An airspeed probe has to stand in clean air below a drone's right wing. This part holds it there and brings its hose up into the wing.

- Datum: the probe's tip; y aft along the probe, z up.
- Probe: 8 mm diameter from y 64 to 114, then a 3 mm hose nipple to y 121.
- Wing: lower skin about 46 mm above the probe's axis, slightly curved, 1 mm ABS. A 6 mm hole for the hose lies at y 134.
- Inside that skin: a nylon backing, 7 to 8 mm thick, is glued over the pylon from y 77 to 140 and takes knocks to the nearest rib. An 8 mm hole in it at y 134 lets the hose through. The wing's spruce spar cap, 7 mm thick, backs the skin from there to y 160.
- Hose: 4 mm outside. It must not kink, and must push onto the nipple from the wing side.
- Loads: less than 1 N of air drag at cruising speed; knocks from people on the ground.
- Outdoors, in rain and sun.
- 60 a year.

The awkward feature is the hose's path: up from the nipple, round a bend and into the wing, all inside a slim blade. No drill can make that curve, but sintering can. A 6 mm channel with a 13 mm bend radius takes the 4 mm hose without a kink and comes out at y 134, under the hole in the skin.

The blade is 12 mm thick, with edges rounded to 4 mm for the air. Where it meets the wing it is about 74 mm long, a broad glue face against knocks. That face is shaped to the skin's curve, with 0.1 mm for glue.

A 16 mm barrel from y 96 to 170 surrounds the probe's end. Its socket, 8.2 mm wide and 18 mm deep, sets the probe straight and leaves a glue gap. PA12 is tough enough to take a bump and needs no mould.

CAD program (build123d, mm):

```python
"""Pitot pylon. In the aircraft's axes, about the probe's tip. The hose comes down through it onto the probe's nipple."""

import math
from collections import namedtuple
from functools import cache
from build123d import *

GLUE = 0.1
Panel = namedtuple("Panel", "x lead trail z thick camber flap")  # root and tip x, leading and trailing y, chord plane, aerofoil, surface chord
WING = Panel((220, 2000), (897, 974), (1383, 1328), 162, 0.13, 0.02, 70)
SKIN = 1.0
PITOT = (-1255, 919, 96)  # tip of the probe
PROBE, PROBE_NIPPLE, PYLON_BARREL, HOSE_WAY = 114, 7, (96, 170), (6, 13)  # length; length; from, to; bore and radius of the hose's way up the pylon


def chord_at(panel, x):
    """Leading and trailing y."""
    t = (x - panel.x[0]) / (panel.x[1] - panel.x[0])
    return [a + (b - a) * t for a, b in (panel.lead, panel.trail)]


def foil(panel, x, t, out=0.0):
    """A point of the four-digit NACA aerofoil at x, above the chord plane: t runs from -1 (trailing edge, below) by 0 (nose) to 1."""
    lead, trail = chord_at(panel, x)

    def point(t):
        u, side = t * t, math.copysign(1, t)
        half = 5 * panel.thick * (0.2969 * abs(t) - 0.126 * u - 0.3516 * u**2 + 0.2843 * u**3 - 0.1036 * u**4)
        return Vector(x, lead + (trail - lead) * u, (trail - lead) * (4 * panel.camber * u * (1 - u) + side * half) + side * SKIN * u)

    return point(t) + Vector(1, 0, 0).cross(point(t + 0.0001) - point(t - 0.0001)).normalized() * out


def foil_row(panel, x, out, first=-20, last=20):
    return [foil(panel, x, k / 20, out) for k in range(first, last + 1)]


def curve(points):
    return Edge.make_spline(points, parameters=list(range(len(points))))


@cache
def panel_body(panel, out):
    rows = [foil_row(panel, x, out, -19, 19) for x in panel.x]
    return Solid.make_loft([Wire([curve(row), Edge.make_line(row[-1], row[0])]) for row in rows], ruled=True)


def facing(origin, z_dir, x_dir):
    return Plane(origin, x_dir, z_dir).location


FORE = (0, -1, 0)
LEFT = (1, 0, 0)
PITOT_HOSE_Y = PITOT[1] + PROBE + PROBE_NIPPLE + HOSE_WAY[1]
BELOW = (Align.CENTER, Align.CENTER, Align.MAX)

(front, rear), riser = PYLON_BARREL, PITOT_HOSE_Y - PITOT[1]
lower_skin = Pos(-PITOT[0], -PITOT[1], WING.z - PITOT[2]) * panel_body(WING, GLUE).mirror(Plane.YZ)
with BuildPart() as pylon:
    with BuildSketch(Plane.YZ):
        Polygon((108, 0), (168, 0), (160, 60), (78, 60), (104, 22), align=None)
    extrude(amount=6, both=True)
    fillet(pylon.edges().filter_by(lambda edge: abs(edge.center().X) > 1 and 1 < edge.center().Z < 59), 4)
    with Locations(facing((0, front, 0), FORE, LEFT)):
        Cylinder(8, rear - front, align=BELOW)
        Hole(4 + GLUE, PROBE - front)
    add(lower_skin, mode=Mode.SUBTRACT)
    with BuildLine(Plane.YZ):
        FilletPolyline((PROBE - 1, 0), (riser, 0), (riser, 70), radius=HOSE_WAY[1])
    with BuildSketch(Plane.XZ.offset(1 - PROBE)):
        Circle(HOSE_WAY[0] / 2)
    sweep(mode=Mode.SUBTRACT)

result = pylon.part
```
